An ion chamber measures the dose in the treatment head. It must pull out sideways like a drawer for service and return to the same place. Design the guide for its long edges; two are used, one on each side, so 800 a year.

The chamber weighs 1.5 kg. Its body is 116 mm wide and 15 high. At the foot of each side a lip stands out 6 mm, 5 mm thick. It slides on a flat steel deck, which can be tapped M5. The beam passes through the chamber's middle, and the deck there has a 152 mm hole centred on the beam.

A filter wheel turns 18 mm above the deck, and screw heads must clear it too. The gantry turns the head upside down, so the chamber must not drop off the deck or wander. A screwed flange at its outer end stops it lengthwise.

With the head inverted, the guide has to hold the chamber up by its lips, so each guide is a bar with a rebate that reaches over the lip. The rebate is 6 mm wide and 5.1 high, which leaves the 5 mm lip 0.1 mm of play. The 4.9 mm of metal above it is ample for 1.5 kg.

I saw the bar from 20 by 10 mm flat stock in 6061 aluminium, mill the rebate and drill it. Only one face needs a cutter, and bare aluminium will do for a drawer that is moved only now and then.

The guide is 180 mm long, so it spans the beam hole. Its two M5 screws are 140 mm apart and 13 mm from the inner face, clear of the rebate. At 10 mm high with 5 mm screw heads, it stays 3 mm under the filter wheel.

The part in CadQuery (millimetres):

```python
"""Chamber guide. The ion chamber's lip slides along X in its rebate. Z = 0 lies on the deck and X = 0 at the beam; Y = 0 is the inner face, 58.1 from the beam's axis."""

import cadquery as cq

CHAMBER_LIP = (6, 5)
CHAMBER_GUIDE = (180, 20, 10)
CHAMBER_GUIDE_BOLTS = ((-70, 13), (70, 13))
CHAMBER_PLAY = 0.1

CLEAR = {3: 3.4, 4: 4.5, 5: 5.5, 6: 6.6, 8: 9, 10: 11, 12: 13.5, 16: 17.5, 20: 22}

length, width, height = CHAMBER_GUIDE
rebate_width, rebate_height = CHAMBER_LIP[0], CHAMBER_LIP[1] + CHAMBER_PLAY

result = (
    cq.Workplane("YZ")
    .moveTo(rebate_width, 0)
    .lineTo(width, 0)
    .lineTo(width, height)
    .lineTo(0, height)
    .lineTo(0, rebate_height)
    .lineTo(rebate_width, rebate_height)
    .close()
    .extrude(length / 2, both=True)
    .cut(
        cq.Workplane("XY")
        .pushPoints(CHAMBER_GUIDE_BOLTS)
        .circle(CLEAR[5] / 2)
        .extrude(height)
    )
)
```
